Each of a drone's two battery packs, 190 × 76 mm and 1.97 kg, rests on one of these pieces so that it doesn't chafe on its metal tray. Taking the pack's centre as datum, the tray's floor is flat for 90 mm to each end, where lips bend up. It has two air windows, 64 × 44 mm with 10 mm corners, centred at ±40 mm along the pack and 9 mm to one side, through which a fan cools the pack. Landings reach three times the pack's weight, and 400 pieces are needed a year.

Soft support and free air are both needed, so the mat is a 3 mm foam sheet with the tray's two windows repeated in it. Without them it would block the cooling.

It is 178 mm long and stops 1 mm short of each bend, so it lies flat. At 72 mm wide it stays 2 mm inside the pack's edges. The narrowest strip beside a window is 5 mm, still enough to handle and stick down.

About 7,330 mm² of foam is left under the pack. A hard landing puts 1.97 × 9.81 × 3 = 58 N on it, or 8 kPa. A steel-rule die cuts outline and windows in one stroke. A half turn in its own plane fits the mat to the other pack.

The model, in CadQuery:

```python
"""Battery mat."""

import cadquery as cq

SIDES = (-1, 1)
PACK, PACK_GAP, MAT_T = (190, 76, 65), 18, 3
TRAY_BEND_R = 8
TRAY_FLAT = PACK[0] + 2 * (MAT_T - TRAY_BEND_R)
MAT = (TRAY_FLAT - 2, PACK[1] - 4, 5)  # length, width and corner radius
TRAY_WINDOW_AT, TRAY_WINDOW = (40, 38), (64, 44, 10)  # air reaches the packs through tray and mats
PACK_Y = (PACK[1] + PACK_GAP) / 2
MAT_WINDOWS = [(i * TRAY_WINDOW_AT[0], TRAY_WINDOW_AT[1] - PACK_Y) for i in SIDES]

windows = (
    cq.Workplane("XY")
    .pushPoints(MAT_WINDOWS)
    .rect(TRAY_WINDOW[0], TRAY_WINDOW[1])
    .extrude(MAT_T)
    .edges("|Z")
    .fillet(TRAY_WINDOW[2])
)

result = (
    cq.Workplane("XY")
    .rect(MAT[0], MAT[1])
    .extrude(MAT_T)
    .edges("|Z")
    .fillet(MAT[2])
    .cut(windows)
)
```
